The engine hood needs a front support that spans the frame over the oil tank. Heights are from the frame's top edge, widths from the centre plane.

- The frame's walls stand at 292 to 300 mm each side. Small bolted feet on their inner faces end level with the top edge and are welded to the support.
- The tank reaches 230 mm out and 380 high. Hoses cross above it, up to 490.
- Side rails are welded on at 315.4 mm out, 378 to 410 high.
- A lamp carrier's 5 mm ends meet the front face at 272 mm out, 290 to 378 high.
- A lid bar, 50 mm wide, meets the front face in the middle, its lower edge 601 high. The lid's screws load it 80 mm ahead of that face.
- A filter of 3.2 kg bolts on with two M8 at 292 mm to the left, 220 and 250 high.

The lid's underside is 606 mm up. Somebody may lean on it with 1 kN. 300 a year.

All the neighbours meet in one plane across the machine, so a single flat frame will do: 6 mm S355, laser-cut in one piece with no corner welds to pull it out of true.

The legs stand on the frame's walls and are about 50 mm wide. Their outer edges run at 315.4 mm, where the rails are welded, and their inner edges leave more than 30 mm beside the tank. The lamp carrier's ends land on the legs' front faces. Two 9 mm holes in the left leg take the filter.

The crown's top is 602 mm up, just high enough in the middle to catch the lid bar's lower edge and still clear of the lid. Its underside is at 542, above the hoses. That leaves a depth of 60 mm in the middle. Taken as a simple beam of about 530 mm, 1 kN bends it with 133 Nm, or 37 MPa. The legs see more when the load comes in at the lid bar's screws, 83 mm ahead of the plate's middle. It then twists the crown with 83 Nm, and each leg takes half of that across its thickness, above the rail: 41.5 Nm on 48 x 6 mm is 144 MPa, less than half the yield point of 355.

The lid bar's joint needs two welds. It carries 80 Nm, but the crown laps the bar's end by only 1 mm in the middle and by nothing at its corners. A weld beneath the bar alone, 50 mm long with a 4 mm throat, would see 600 MPa and tear. So a second weld runs along the crown's top edge, against the bar's end. The two, about 4 mm apart, carry 20 kN each, or 133 MPa on a 3 mm throat. The upper one fills the corner up to the bar's upper edge and is dressed flush there, so that it doesn't lift the lid.
 Large radii at the shoulders follow the hood.

The model, in CadQuery:

```python
"""Front arch. x runs to the machine's right from the centre plane, y up from the ground; the frame's top edge is at y = 470."""

import cadquery as cq

CLEAR = {3: 3.4, 4: 4.5, 5: 5.5, 6: 6.6, 8: 9, 10: 11, 12: 13.5, 16: 17.5, 20: 22}  # ISO 273 medium
SKIN = 3.6  # thickness of the hood's side panels
FLOOR_Y = 325  # outer face of the side panels where they lie on the rails
FRAME_Y = 300
FRAME_TOP = 470
ARCH = 6
RAIL_T = 6
RAIL_Y = FLOOR_Y - SKIN - RAIL_T  # inner face of the rails that carry the side panels
FILTER_BOLTS = [(-292, 690), (-292, 720)]

# The lid bar's end is welded twice: beneath the bar, and along the crown's top edge, dressed flush with the bar.
half = (
    cq.Workplane("XY", origin=(0, 0, -ARCH / 2))
    .polyline([
        (0, 1072),
        (190, 1060),
        (RAIL_Y, 940),
        (RAIL_Y, 560),
        (FRAME_Y + 10, 530),
        (FRAME_Y + 10, FRAME_TOP),
        (262, FRAME_TOP),
        (268, 915),
        (170, 1012),
        (0, 1012),
    ])
    .close()
    .extrude(ARCH)
)
for x, y, r in [(190, 1060, 60), (RAIL_Y, 940, 20), (268, 915, 40), (170, 1012, 40)]:
    half = half.edges("|Z").edges(cq.selectors.NearestToPointSelector((x, y, 0))).fillet(r)

result = (
    half.mirror("YZ", union=True)
    .faces(">Z")
    .workplane(origin=(0, 0, 0))
    .pushPoints(FILTER_BOLTS)
    .hole(CLEAR[8])
)
```
